A sheet-metal box sits on the end of a machine's rail bed and hides a folded bellows. Something at its foot must fix it to the bed.

- The bed is 29 mm thick and overhangs the wall there, so its underside is open to a spanner. The box's inside is closed once it is built.
- The bed has clearance holes for M8 screws, 40 mm long, on a pattern of 500 mm across by 70 mm lengthwise.
- Inside the box, between its side sheets, 654 mm is free. Lengthwise there are 119 mm between an 8 mm bulkhead and the end plate, centred on the holes.
- A fitter may push the box lengthwise with 300 N at its ridge, 320 mm up.
- The box must come off for changing the bellows.
- 48 a year.

Because the box is closed, its screws can only come from below, and the floor must hold the threads. It is an 8 mm S235 plate, laser-cut, welded to the box's side sheets, and drilled and tapped for M8 after welding, so that weld shrinkage doesn't shift the pattern.

A screw of 40 mm passes the 29 mm bed and stands 11 mm up, through the full thickness of the thread.

The push at the ridge makes 300 x 0.32 = 96 Nm. Across the 70 mm between the rows that is 1.4 kN on two screws, or 700 / 36.6 = 19 MPa in each. The plate fills the space at 654 x 119 mm and so also stiffens the foot of the thin side sheets. Undoing four screws frees the box from the bed.

The model, in FreeCAD:

```python
"""End box floor."""

import FreeCAD as App
import Part
from FreeCAD import Vector

SIDES = (1, -1)


def both(*values):
    return [s * v for v in values for s in SIDES]


def grid(xs, ys):
    return [(x, y) for x in xs for y in ys]


SHEET = 3
WEB = 8
BED_L = 8000
ROOF = [(330, 0), (330, 225), (60, 320), (-60, 320), (-330, 225), (-330, 0)]  # end boxes
BULKHEAD_Y = 3870
END_FLOOR_L, END_BOX_SCREWS = BED_L / 2 - SHEET - BULKHEAD_Y - WEB, grid(both(250), both(35))


def holes(points, d):
    return [Part.makeCylinder(d / 2, t, Vector(x, y, -t / 2)) for x, y in points]


w = 2 * (ROOF[0][0] - SHEET)
h = END_FLOOR_L
t = WEB
points = END_BOX_SCREWS
d = 8

plate = Part.makeBox(w, h, t, Vector(-w / 2, -h / 2, -t / 2))
plate = plate.cut(holes(points, d))

result = plate
Part.show(result)
```
